- Base plate of a box beside a welding torch; it carries three sensors and the whole box.
- Datum: box centre, seen from inside.
- Box: 218 × 180 mm outside; thin side walls and a thicker floor are joined to the part's inner face.
- Sensor brackets: each has two M4 threads 18 mm apart. First threads at (−38, −25), (17, −16), (60, −19); the second lies above, with the line turned 32°, 18° and −6° anticlockwise. Each must swing 3° either way.
- Lid: on 11 M4 posts, (−84, 72), (−28, 72), (28, 72), (90, 72), (97, 8), (−97, −14), (−97, −44), (−97, −70), (−38, −62), (14, −62), (97, −70).
- Carrying arm behind: M5 screws at (−80, 32), (−48, 52), (−52, 14).
- Load: 2.5 kg at 3 g, 75 N.
- 300 a year.

The box rides at the end of a robot arm, so it is aluminium. 5052 welds well to the box's walls and floor. The plate is laser-cut to 218 × 180 mm with 4 mm corners, then drilled and tapped.

Thickness follows from the threads. At 4.76 mm the plate holds nearly six turns of M5 and almost seven of M4, so posts and arm need no nuts. The 75 N acts about 68 mm from the middle of the three arm screws, a moment of 5 N m. Over their 38 mm spread that is some 130 N, little for M5.

Each sensor bracket gets a 4.5 mm hole as a pivot and a slot of 7.6 × 4.8 mm 18 mm away, turned to the sensor's own direction. The slot lets the second screw move at least 1.4 mm each way, which is about 4° of aim. Both screws are tightened from behind, so a sensor can be swung sideways with the lid on.

The part in build123d (millimetres):

```python
"""Sensor back."""

import math
from collections import namedtuple
from build123d import *

LEAD_IN = 0.5
SEAL_LEAD_IN, SEAL_ANGLE = 2, 30  # long, and degrees from the axis, where an O-ring goes into a bore
GAUGE_11 = 3.04
PLATE_5 = 4.76
PITCH = {3: 0.5, 4: 0.7, 5: 0.8, 6: 1, 8: 1.25, 10: 1.5, 12: 1.75, 16: 2}  # ISO 261
CLEAR = {3: 3.4, 4: 4.5, 5: 5.5, 6: 6.6, 8: 9, 10: 11, 12: 13.5, 16: 18}  # ISO 273
X, Y, Z = Vector(1, 0, 0), Vector(0, 1, 0), Vector(0, 0, 1)
ORIGIN = Vector(0, 0, 0)


def outline(corners):
    """A face in XY through corners (x, y) or (x, y, radius)."""
    points, runs = [Vector(c[0], c[1]) for c in corners], []
    for k, corner in enumerate(corners):
        at, radius = points[k], corner[2] if len(corner) > 2 else 0
        back, on = (points[k - 1] - at).normalized(), (points[(k + 1) % len(points)] - at).normalized()
        half = math.radians(back.get_angle(on)) / 2
        reach, bulge = radius / math.tan(half), radius / math.sin(half) - radius
        runs.append((at + back * reach, at + (back + on).normalized() * bulge, at + on * reach) if radius else (at,))
    edges = []
    for run, following in zip(runs, runs[1:] + runs[:1]):
        if len(run) == 3:
            edges.append(Edge.make_three_point_arc(*run))
        if (run[-1] - following[0]).length > 1e-6:
            edges.append(Edge.make_line(run[-1], following[0]))
    face = Face(Wire(edges))
    return face if face.normal_at().Z > 0 else outline(corners[::-1])


def oblong(x0, x1, y0, y1, radius=0):
    return [(x0, y0, radius), (x1, y0, radius), (x1, y1, radius), (x0, y1, radius)]


def prism(plane, corners, height):
    return Solid.extrude(plane * outline(corners), plane.z_dir * height)


def spun(profile, at=ORIGIN, way=Z):
    """A body of revolution from (radius, height) or (radius, height, fillet)."""
    return seat(at, way) * Solid.revolve(Plane.XZ * outline(profile), 360, Axis.Z)


def rod(at, way, d, length):
    return Solid.make_cylinder(d / 2, length, Plane(seat(at, way)))


def across(way):
    """The two axes that sizes on a face are given along."""
    if abs(way.Y) > 0.999:
        return X, Z
    return (Y, Z) if abs(way.X) > 0.999 else (Y.cross(way).normalized() * math.copysign(1, way.Z), Y)


def seat(at, way):
    return Plane(at, x_dir=across(way)[0], z_dir=way).location


Cut = namedtuple("Cut", "kind way spots size depth more")


def spots_of(spots):
    return [Vector(s) for s in (spots if isinstance(spots, list) else [spots])]


def lead_in(cut):
    """How much wider a bore's mouth is a side, and how long its lead-in."""
    return (SEAL_LEAD_IN * math.tan(math.radians(SEAL_ANGLE)), SEAL_LEAD_IN) if cut.kind == "seal bore" else (LEAD_IN, LEAD_IN)


def drilled(way, spots, d, depth):
    return Cut("drill", way, spots_of(spots), d, depth, None)


def tapped(way, spots, m, depth, pitch=None):
    return Cut("tap", way, spots_of(spots), m, depth, pitch or PITCH[m])


CUTTER_CORNER = 9.525  # of a 3/4 inch end mill
DRILL_POINT = math.tan(math.radians(20)) / 2  # height of a 140 degree point over its diameter
TAP_RUN_OUT = 2.5  # pitches that the drill goes past the thread
REAM_STOCK = 0.2


def cutters(cut):
    for spot in cut.spots:
        if cut.kind == "face" and isinstance(cut.size, tuple):
            w, h = cut.size
            yield prism(Plane(seat(spot, cut.way)), oblong(-w / 2, w / 2, -h / 2, h / 2, CUTTER_CORNER), cut.depth)
        elif cut.kind == "face":
            yield rod(spot, cut.way, cut.size, cut.depth)
        elif cut.kind in ("bore", "seal bore"):
            r, (wider, long) = cut.size / 2, lead_in(cut)
            yield spun([(0, 0), (r + wider, 0), (r, -long), (r, -cut.depth), (0, -cut.depth)], spot, cut.way)
        elif cut.kind in ("tap", "ream") and cut.more:
            less, further = (cut.more, TAP_RUN_OUT * cut.more) if cut.kind == "tap" else (REAM_STOCK, cut.more)
            r, core, end = cut.size / 2, round(cut.size - less, 1) / 2, -cut.depth - further
            yield spun([(0, 0), (r, 0), (r, -cut.depth), (core, -cut.depth), (core, end), (0, end - 2 * core * DRILL_POINT)], spot, cut.way)
        elif cut.kind == "drill" and cut.more:
            yield spun([(0, 0), (cut.size / 2, 0), (cut.size / 2, -cut.depth), (0, -cut.depth - cut.more)], spot, cut.way)
        else:
            yield rod(spot, -cut.way, cut.size, cut.depth)


def machined(blank, cuts):
    """The blank with its features cut."""
    with BuildPart() as piece:
        add(blank)
        if cuts:
            add([tool for cut in cuts.values() for tool in cutters(cut)], mode=Mode.SUBTRACT)
    return piece.part


class Sheet:
    """A blank in XY with its underside on z = 0. folds are (x, angle) along y, upward if positive, with an inner radius of `radius` thicknesses.
    x is measured along the underside through the sharp corners. holes (x, y, d) and windows are cut with the blank;
    drills (x, y, d) and taps (x, y, thread) follow in a jig."""

    def __init__(self, thickness, corners, holes=(), windows=(), drills=(), taps=(), folds=(), radius=1):
        self.radius, self.k = radius * thickness, 0.43 if radius > 1 else 0.38
        self.t, self.corners, self.holes, self.windows, self.drills, self.taps, self.folds = thickness, corners, holes, windows, drills, taps, folds

    def allowance(self, angle):
        return math.radians(abs(angle)) * (self.radius + self.k * self.t)

    def setback(self, angle):
        return (self.radius + self.t * (angle > 0)) * math.tan(math.radians(abs(angle)) / 2)

    def flat(self, x):
        return x - sum(2 * self.setback(angle) - self.allowance(angle) for at, angle in self.folds if at < x)

    def bend_lines(self):
        return [(self.flat(at) - self.setback(angle) + self.allowance(angle) / 2, angle) for at, angle in self.folds]

    def at(self, x, y, z=0):
        """Where a point of the blank lies once it is folded."""
        place, done = Location(), 0
        for fold, angle in self.folds:
            if fold < x:
                place, done = place * Pos(fold - done, 0, 0) * Rot(0, -angle, 0), fold
        return place * Pos(x - done, y, z)

    def legs(self):
        """The underside's plane of each flat leg."""
        return [Plane(self.at(x, 0)) for x in (min(c[0] for c in self.corners), *(fold + 1 for fold, _ in self.folds))]

    def blank(self):
        face, *windows = [outline([(self.flat(c[0]), *c[1:]) for c in corners]) for corners in (self.corners, *self.windows)]
        holes = [Face(Wire.make_circle(d / 2, Plane((self.flat(x), y, 0)))) for x, y, d in self.holes]
        return face.cut(*windows, *holes).faces()[0] if windows or holes else face

    def cuts(self):
        top = lambda x, y: (self.at(x, y).z_axis.direction, self.at(x, y, self.t).position)
        return {**{f"hole {k + 1}": drilled(*top(x, y), d, self.t) for k, (x, y, d) in enumerate(self.drills)},
                **{f"thread {k + 1}": tapped(*top(x, y), m, self.t + 2 * PITCH[m]) for k, (x, y, m) in enumerate(self.taps)}}


def slot(x, y, length, width):
    return oblong(x - length / 2, x + length / 2, y - width / 2, y + width / 2, min(length, width) / 2)


BRACKET_HALF = 39
SENSOR_BOX, SENSOR_TILT, SENSOR_MIDDLE = (218, 180, 65), 32, (49, -230)
HALF_LONG, HALF_HIGH = SENSOR_BOX[0] / 2, SENSOR_BOX[1] / 2
SENSOR_LOCAL = Pos(SENSOR_MIDDLE[0], -BRACKET_HALF, SENSOR_MIDDLE[1]) * Rot(0, SENSOR_TILT, 0) * seat(ORIGIN, -Y)
SENSOR_POSTS = [Vector(x, y, PLATE_5) for x, y in ((-84, 72), (-28, 72), (28, 72), (90, 72), (-97, -14), (97, 8), (-97, -44), (-97, -70), (-38, -62), (14, -62), (97, -70))]
ARC = Vector(6, 0, -499)  # from the tool flange, with 15 of wire out
SENSORS = {"camera": (-36, -24, 32, 56, 0), "thermometer": (16, -16, 26, 56, 15), "scanner": (66, -20, 40, 62, 80)}  # x, y, width, length, and how far behind the arc it aims
SENSOR_UP = 35
SWIVEL_SCREWS = 18
SWIVEL_FOOT = 17
SWIVEL_SLOT = (7.6, 4.8)


def sensor_aim(name):
    """Pan and tilt, in degrees."""
    x, y, _, _, behind = SENSORS[name]
    to = (SENSOR_LOCAL.inverse() * Pos(ARC - X * behind)).position - Vector(x, y, PLATE_5 + SENSOR_UP)
    return math.degrees(math.atan2(to.X, -to.Y)), math.degrees(math.atan2(-to.Z, math.hypot(to.X, to.Y)))


def swivel_foot(name):
    """On the back, under the bracket's pan screw."""
    x, y, width, _, _ = SENSORS[name]
    return Pos(x, y, PLATE_5) * Rot(0, 0, sensor_aim(name)[0]) * Pos(SWIVEL_FOOT - GAUGE_11 - width / 2, 0, 0)


SENSOR_FIXING = [Vector(-80, 32), Vector(-48, 52), Vector(-52, 14)]
SENSOR_EDGE = oblong(-HALF_LONG, HALF_LONG, -HALF_HIGH, HALF_HIGH, 4)
SENSOR_BACK = Sheet(PLATE_5, SENSOR_EDGE, windows=[[(*tuple((swivel_foot(name) * Pos(x, y)).position)[:2], r) for x, y, r in slot(0, SWIVEL_SCREWS, *SWIVEL_SLOT)] for name in SENSORS],
                    drills=[(*tuple(swivel_foot(name).position)[:2], CLEAR[4]) for name in SENSORS],
                    taps=[*[(s.X, s.Y, 4) for s in SENSOR_POSTS], *[(s.X, s.Y, 5) for s in SENSOR_FIXING]])
sheet = SENSOR_BACK

blank, far = sheet.blank(), 2000
strip = lambda x0, x1: (blank & outline(oblong(x0, x1, -far, far))).faces()
place, start = Location(), -far
with BuildPart() as piece:
    for middle, angle in sheet.bend_lines():
        length = sheet.allowance(angle)
        begin = middle - length / 2
        add([place * Solid.extrude(leg, Z * sheet.t) for leg in strip(start, begin)])
        centre = Vector(begin, 0, sheet.t + sheet.radius if angle > 0 else -sheet.radius)
        for zone in strip(begin, begin + length):
            box = zone.bounding_box()
            edge = Plane.YZ.offset(begin) * outline(oblong(box.min.Y, box.max.Y, 0, sheet.t))
            add(place * Solid.revolve(edge, abs(angle), Axis(centre, -Y if angle > 0 else Y)))
        place, start = place * Pos(centre) * Rot(0, -angle, 0) * Pos(-centre - X * length), begin + length
    add([place * Solid.extrude(leg, Z * sheet.t) for leg in strip(start, far)])

result = machined(piece.part, sheet.cuts())
```
